- Front cover of a toy robot's left thigh. With a rear cover it encloses the leg's core, which carries the weight.
- Datum: the hip's axis on the plane between the covers; x outward, y up, legs together, mm.
- The core slopes 19.5 degrees outward, and its middle line passes 1.5 inward of the datum. Its web is 10 wide, its face 2 ahead of the plane, with a rib 2.4 wide along each edge that reaches 5.5 ahead of the plane. A 2.5 hole in it lies at (5.4, -19.8).
- Above: a round hip of radius 13.3 about the datum. Inward of it the body's underside lies 13.6 below the datum, and from x = -12.2 inward the body reaches 18 below. The leg swings 80 degrees past it.
- Below: the knee band begins 25.3 down the leg.
- When the leg is raised, the cover enters a pocket in the body that is 13.5 deep.
- No fastener may show from the front, and the cover must not shift or rattle.
- Falls and small fingers are the only loads. 300,000 a year.

As the core does the carrying, this is only a skin: ABS, 1.7 mm thick, injection moulded and drawn straight forward off its core.

The outer part of its upper edge is a hollow curve that follows the round hip, so the gap there stays at 0.6 mm through the whole swing. From x = 1.6 inward the edge runs straight, to pass under the body when the legs are together. With the leg raised, that part stands open, up to about 5 mm from the hip at its inner end. Its lower edge stops about 0.2 mm above the knee band. It bulges 12.8 mm forward, which leaves 0.7 mm in the body's pocket.

Two bosses, 4 mm across with 1.6 mm pilot holes, take screws from the rear cover. They stand at (13.2, -15.6) and (-4, -23.4), one on each side of the web, and their tips reach 0.8 mm past the plane to locate the other half.

Screws alone would clamp the covers to each other but not to the leg. So a post bears on the web's face, and a 2.4 mm peg on it enters the core's hole. Notches in the edge let the web and its ribs through with 0.1 mm to spare at each side.

CAD program (build123d, mm):

```python
"""Left thigh front."""

from functools import cache
from math import atan2, cos, degrees, hypot, radians, sin, tan
from build123d import *

FORE, AFT = 1, -1
LIMB_WALL = 1.7
DRAFT, RIB_DRAFT = 1.0, 0.6
PLAY = 0.1
SMALL, LARGE = 2, 2.6
BOSS_D = {SMALL: 4.0, LARGE: 5.2}
PILOT_D = {SMALL: 1.6, LARGE: 2.05}
CLEAR_D = {SMALL: 2.3, LARGE: 2.9}
WELL_D = {SMALL: 4.2, LARGE: 5.3}
TUBE_D = {SMALL: 6.4, LARGE: 7.7}
FLOOR = {SMALL: 1.4, LARGE: 1.6}
SPIGOT = 0.8
KNEE_ANGLE = 19.5
CORE_T, CORE_W, CORE_U, HIP_HUB = 2, 10, -1.5, 3.8
CORE_RIB_W, CORE_RIB_T = 2.4, 5.5
KNEE_BOTTOM = 28.8
THIGH = ([(-11.1, -15.3, 1), (-8.9, -25.4, 6), (-6.2, -28.85, 1.2), (17, -20.6, 1.5), (17.4, -11.2, 2), (12, -7.4, 0.8), (6.9, -13.2, 13.9)],
         [(-2, -16, 0.8), (-0.9, -21.5, 3), (0.6, -24.6, 1), (9.2, -21.5, 1), (10.6, -14.6, 1.5), (9.6, -12.8, 0.6), (7, -15, 8)], 12.8)
THIGH_SCREWS = [(13.2, -15.6), (-4, -23.4)]
THIGH_PEG = 20.5


def turned(corners, angle, to=(0, 0)):
    c, s = cos(radians(angle)), sin(radians(angle))
    return [(to[0] + x * c - y * s, to[1] + x * s + y * c, *rest) for x, y, *rest in corners]


def oblong(x0, x1, y0, y1, r=0):
    (x0, x1), (y0, y1) = sorted((x0, x1)), sorted((y0, y1))
    return [(x0, y0, r), (x1, y0, r), (x1, y1, r), (x0, y1, r)]


def inset(corners, by):
    """An anticlockwise outline of corners (x, y, radius) with every edge moved inward."""
    moved = []
    for before, (x, y, r), after in zip(corners[-1:] + corners[:-1], corners, corners[1:] + corners[:1]):
        a, b = Vector(x - before[0], y - before[1]).normalized(), Vector(after[0] - x, after[1] - y).normalized()
        step = Vector(-a.Y - b.Y, a.X + b.X) * (by / (1 + a.dot(b)))
        moved.append((x + step.X, y + step.Y, r and max(r - by * (1 if a.cross(b).Z > 0 else -1), 0.3)))
    return moved


def rounded_wire(corners):
    """A closed wire of lines and arcs round corners (x, y, z, radius) that lie in one plane."""
    points, count = [Vector(c[:3]) for c in corners], len(corners)
    sides = [points[(k + 1) % count] - points[k] for k in range(count)]
    turns = [radians(sides[k - 1].get_angle(sides[k])) for k in range(count)]
    wanted = [c[3] * tan(turn / 2) for c, turn in zip(corners, turns)]
    room = [min(1, 0.94 * sides[k].length / (wanted[k] + wanted[(k + 1) % count] + 1e-9)) for k in range(count)]
    backs = [wanted[k] * min(room[k - 1], room[k]) for k in range(count)]
    ends = [(p - sides[k - 1].normalized() * backs[k], p + sides[k].normalized() * backs[k]) for k, p in enumerate(points)]
    edges = []
    for k, (start, end) in enumerate(ends):
        if backs[k]:
            edges.append(Edge.make_tangent_arc(start, sides[k - 1], end))
        edges.append(Edge.make_line(end, ends[(k + 1) % count][0]))
    return Wire(edges)


def outline(corners, z=0):
    return Face(rounded_wire([(x, y, z, r) for x, y, r in corners]))


def slab(corners, z0, z1, draft=RIB_DRAFT):
    """A prism with its outline at z0, drafted toward z1; a negative draft widens it."""
    if not draft:
        return Solid.extrude(outline(corners, z0), (0, 0, z1 - z0))
    far = inset(corners, abs(z1 - z0) * tan(radians(draft)))
    return Solid.make_loft([outline(corners, z0).outer_wire(), outline(far, z1).outer_wire()], ruled=True)


def brick(x0, x1, y0, y1, z0, z1, r=0, draft=RIB_DRAFT):
    return slab(oblong(x0, x1, y0, y1, r), z0, z1, draft)


def peg(at, d, z0, z1, draft=RIB_DRAFT):
    """A round pin of diameter d at z0 that narrows toward z1."""
    base = Plane((at[0], at[1], z0), x_dir=(1, 0, 0), z_dir=(0, 0, z1 - z0))
    if not draft:
        return Solid.make_cylinder(d / 2, abs(z1 - z0), base)
    return Solid.make_cone(d / 2, d / 2 - abs(z1 - z0) * tan(radians(draft)), abs(z1 - z0), base)


def post(at, d, tip, root):
    """A round post of diameter d at its tip that widens toward its root."""
    return peg(at, d, tip, root, -RIB_DRAFT)


def bar(a, b, width):
    """The corners of a bar from a to b."""
    return turned(oblong(0, hypot(b[0] - a[0], b[1] - a[1]), -width / 2, width / 2), degrees(atan2(b[1] - a[1], b[0] - a[0])), a)


def pillow(rim, face, depth, wall=0, side=FORE, flare=(0, 0)):
    """Half a cushion: the outline rim on the parting, rounding over to the flat face at depth. With wall, the room inside it."""
    rim, face, last = inset(rim, wall), inset(face, 0.45 * wall), radians(84)
    sections = []
    for angle in (last * k / 5 for k in range(6)):
        rise = sin(angle) / sin(last)
        blend = 0.2 * rise + 0.8 * (1 - cos(angle)) / (1 - cos(last))
        corners = [[a + (b - a) * blend for a, b in zip(p, q)] for p, q in zip(rim, face)]
        sections.append(rounded_wire([(x, y, side * rise * (depth - wall + flare[0] * x + flare[1] * y), r) for x, y, r in corners]))
    return Solid.make_loft(sections)


def surface_at(body, at, side):
    """The outermost point of a body over (x, y), and its normal there."""
    return max(body.find_intersection_points(Axis((at[0], at[1], 0), (0, 0, side))), key=lambda hit: hit[0].Z * side)


def screw_seat(size, web=0):
    """The z under the head of a screw that draws two halves together, over a web of that half thickness."""
    return -web - SPIGOT - FLOOR[size]


def screw_features(at, size, side, room, web=0):
    """What a half shell gains and loses at a screw: in front a boss with a pilot hole, behind a well that takes its tip."""
    depth, tip = abs(surface_at(room, at, side)[0].Z), -web - SPIGOT
    if side == AFT:
        return ([post(at, TUBE_D[size], -web, -depth - 12)],
                [peg(at, BOSS_D[size] + PLAY, tip, 0.5, 0), peg(at, CLEAR_D[size], 0, tip - 2, 0), post(at, WELL_D[size], screw_seat(size, web), -50)])
    shoulder = [post(at, BOSS_D[size] + 1.8, web, depth + 12)] if web else []
    return [post(at, BOSS_D[size], tip, web + 1 if web else depth + 12), *shoulder], [peg(at, PILOT_D[size], tip, min(depth - 0.6, tip + 10 * PILOT_D[size]))]


def all_screw_features(screws, side, room):
    features = [screw_features(at, size, side, room, web) for at, size, web in screws]
    return [s for gains, _ in features for s in gains], [s for _, losses in features for s in losses]


def half_shell(body, side, fixings, notches, wall=LIMB_WALL, skin=0):
    """Half a limb's shell with its bosses or wells, less the openings on its seam."""
    gains, losses = all_screw_features(fixings, side, body(skin + wall, side))
    clip = body(skin + wall / 2, side)
    with BuildPart() as part:
        add(body(skin, side))
        add(body(skin + wall, side), mode=Mode.SUBTRACT)
        add(notches, mode=Mode.SUBTRACT)
        add([boss & (clip + brick(-60, 60, -70, 20, 0, -5) if side == FORE else clip) for boss in gains])
        add(losses, mode=Mode.SUBTRACT)
    return part.part


def on_leg(u, v):
    """A point u across the leg and v down it from the hip."""
    return turned([(u, -v)], KNEE_ANGLE)[0]


def core_ribs(side, grow=0):
    """A rib along each edge of the leg's web: the inner one ends in the knee band, the outer one in the boot"""
    edge = (CORE_W - CORE_RIB_W) / 2
    runs = [(CORE_U - edge, 0, KNEE_BOTTOM - 1), (CORE_U + edge, HIP_HUB + 0.5, KNEE_BOTTOM + 8)]
    return [slab(bar(on_leg(u, v0), on_leg(u, v1), CORE_RIB_W + 2 * grow), 0, side * (CORE_RIB_T + grow), DRAFT) for u, v0, v1 in runs]


@cache
def thigh_body(depth, side):
    return pillow(*THIGH, depth, side)


def core_notch(side, v0, v1):
    return slab(bar(on_leg(CORE_U, v0), on_leg(CORE_U, v1), CORE_W + 2 * PLAY), 0, side * (CORE_T + 0.05))


def web_post(at, side, clip):
    """A post that bears on the leg core, with a peg into it."""
    return [post(at, 4, side * CORE_T, side * 25) & clip, peg(at, 2.4, side * (CORE_T + 0.1), side * 0.2)]


def thigh_notches(side):
    return [core_notch(side, 10, KNEE_BOTTOM), *core_ribs(side, PLAY)]


THIGH_FIXINGS = [(at, SMALL, 0) for at in THIGH_SCREWS]


@cache
def thigh_half(side):
    with BuildPart() as part:
        add(half_shell(thigh_body, side, THIGH_FIXINGS, thigh_notches(side)))
        add(web_post(on_leg(CORE_U, THIGH_PEG), side, thigh_body(LIMB_WALL / 2, side)))
    return part.part


result = thigh_half(FORE)
```
